This plate carries the running gear on one side of a tracked pool robot. 1,000 a year.

- Datum: the floor under the robot's middle; x forward, z up, in mm.
- Spigots of 10 to locate: roller axles at (183, 42) and (-179, 42); front idler (160, 122); spacers (-100, 62), (100, 62), (-100, 112).
- Rear idler, spigot 10, at (18, 125). It must move 6 up and down and be pushed down against the track's pull, about 220 N at peak.
- M6 bolts of the lifting yoke at (51, 178) and (133, 178): 125 N upward together.
- A skid behind the plate takes 4.2 screws at (-98, 24), (2, 24), (102, 24).
- The housing sits on top, held by M5 screws from above at x 181, z 172 and x -194, z 100.
- Rollers and tracks are 84 across and must reach the floor first.
- The spigots suit a plate 10 thick.
- Chlorinated water.

Everything here is a position in one plane, so a flat plate does the job. It is milled from 10 mm acetal sheet, which neither rusts nor swells noticeably in water. Chlorine does attack acetal: at a pool's few mg/l only slowly, from the surface, but undiluted pool chlorine must be kept off the plate. Moulded this thick and solid, it would sink and warp.

The fixed spigots get round holes of 10. The rear idler gets an upright slot with 12 mm between its end centres. An M5 thread runs down into that slot from the edge at z 152, so a screw can press on the idler's spigot and set the track.

The housing's two M5 threads are also cut into the edge, 16 deep, with 2.5 mm of acetal on either side. The outline rises to meet them at z 172 and 100, and to 189 round the yoke's bolts.

The ends are rounded at 36 about the axles, 6 mm inside the tracks' radius, so the plate stays off the floor. Two windows, 100 by 46 and 56 by 40, take out material where nothing is attached.

The part in OpenSCAD (millimetres):

```openscad
// Side plate.

$fn = 96;

WELLS = [[181, 172], [-194, 100]];
FRONT_X = 183;
REAR_X = -179;
ROLLER_D = 84;
AXLE_Z = ROLLER_D / 2;
BELT_PITCH = 10;
BELT_TEETH = 108;
BELT_BACK = 3.8;
// a T10 belt that is bent both ways wants 20 teeth and idlers of 60
WHEEL_TEETH = 24;
PULLEY_TEETH = 20;
IDLER_D = 60;
PLATE_T = 10;
DRIVE_AT = [92, 148];
IDLER_FRONT = [160, 122];
IDLER_REAR_X = 18;
SPACER_AT = [[-100, 62], [100, 62], [-100, 112]];
PIN_SPIGOT = 10;
TENSION = 6;
JACK_Z = 152;
SKID_SCREWS = [for (x = [-98, 2, 102]) [x, 24]];
YOKE_BOLT_X = 41;
YOKE_BOLT_Z = 178;
SIDES = [-1, 1];
eps = 0.01;

function pitch_r(teeth) = teeth * BELT_PITCH / (2 * PI);
function sum(v) = v * [for (i = v) 1];
function full_turn(a) = a - 360 * floor(a / 360);

// Front wheel, idler, drive pulley, idler, rear wheel: [centre, signed pitch radius]
function belt_wheels(idler_z) =
    let (back = -(IDLER_D / 2 + BELT_BACK))
    [
        [[FRONT_X, AXLE_Z], pitch_r(WHEEL_TEETH)],
        [IDLER_FRONT, back],
        [DRIVE_AT, pitch_r(PULLEY_TEETH)],
        [[IDLER_REAR_X, idler_z], back],
        [[REAR_X, AXLE_Z], pitch_r(WHEEL_TEETH)]
    ];

// The straight run from wheel a to wheel b: [heading, length]
function belt_run(a, b) =
    let (d = b[0] - a[0], apart = norm(d), dr = b[1] - a[1])
    [atan2(d[1], d[0]) - asin(dr / apart), sqrt(apart * apart - dr * dr)];

function belt_length(idler_z) =
    let (
        wheels = belt_wheels(idler_z),
        n = len(wheels),
        runs = [for (k = [0 : n - 1]) belt_run(wheels[k], wheels[(k + 1) % n])]
    )
    sum([for (k = [0 : n - 1])
        let (r = wheels[k][1], on = runs[(k + n - 1) % n][0], off = runs[k][0])
        abs(r) * full_turn(sign(r) * (off - on)) * PI / 180 + runs[k][1]]);

// Where the rear idler takes up the belt's whole length.
function idler_height(low = 95, high = 170, steps = 30) =
    let (z = (low + high) / 2)
    steps == 1 ? z
    : belt_length(z) > BELT_TEETH * BELT_PITCH ? idler_height(z, high, steps - 1)
    : idler_height(low, z, steps - 1);

IDLERS = [IDLER_FRONT, [IDLER_REAR_X, idler_height()]];
PLATE_END_R = 36;
PLATE_BELLY = 14;
PLATE_CORNER_R = 6;
AXLES = [[FRONT_X, AXLE_Z], [REAR_X, AXLE_Z]];
PLATE_SEATS = concat(AXLES, [IDLER_FRONT], SPACER_AT);
PLATE_WINDOWS = [[[-25, 64], 100, 46], [[DRIVE_AT[0] - 2, 106], 56, 40]];
YOKE_BOLTS = [for (side = SIDES) [DRIVE_AT[0] + side * YOKE_BOLT_X, YOKE_BOLT_Z]];
WELL_TAP = 16;
JACK_TAP = JACK_Z - IDLERS[1][1] - TENSION - PIN_SPIGOT / 2;

module holes(places, d) {
    for (at = places) translate(at) circle(d = d);
}

module rounded_rectangle(long, high, r) {
    offset(r = r) square([long - 2 * r, high - 2 * r], center = true);
}

// Rounds the inner corners, then the outer ones.
module round_corners(r) {
    offset(r = r) offset(delta = -r)
        offset(r = -r) offset(delta = r)
            children();
}

module plate_outline() {
    front_x = WELLS[0][0];
    front_z = WELLS[0][1];
    rear_x = WELLS[1][0];
    rear_z = WELLS[1][1];
    top = YOKE_BOLT_Z + 11;
    step = IDLER_REAR_X + 16;
    round_corners(PLATE_CORNER_R) {
        polygon([
            [REAR_X, PLATE_BELLY], [FRONT_X, PLATE_BELLY],
            [front_x + 13, AXLE_Z], [front_x + 13, front_z],
            [front_x - 16, front_z], [front_x - 33, top],
            [step + 10, top], [step, top - 10], [step, JACK_Z],
            [step - 54, JACK_Z], [-105, 132],
            [rear_x + 24, rear_z], [rear_x - 10, rear_z], [rear_x - 10, AXLE_Z]
        ]);
        holes(AXLES, 2 * PLATE_END_R);
    }
}

// Drawn flat: y here is the brief's z, and z = 0 is the middle of the thickness.
// A screw in its edge sets the rear idler against the track's pull.
module side_plate() {
    difference() {
        linear_extrude(PLATE_T, center = true)
            difference() {
                plate_outline();
                holes(PLATE_SEATS, PIN_SPIGOT);
                holes(YOKE_BOLTS, 6.2);
                holes(SKID_SCREWS, 4.5);
                hull()
                    for (side = SIDES)
                        translate(IDLERS[1] + [0, side * TENSION]) circle(d = PIN_SPIGOT);
                for (w = PLATE_WINDOWS)
                    translate(w[0]) rounded_rectangle(w[1], w[2], 12);
            }
        for (at = WELLS)
            translate([at[0], at[1], 0]) rotate([90, 0, 0])
                cylinder(r = 2.5, h = 2 * WELL_TAP, center = true);  // M5
        translate([IDLER_REAR_X, JACK_Z + eps, 0]) rotate([90, 0, 0])
            cylinder(r = 2.5, h = JACK_TAP + 2 + eps);  // M5
    }
}

side_plate();
```
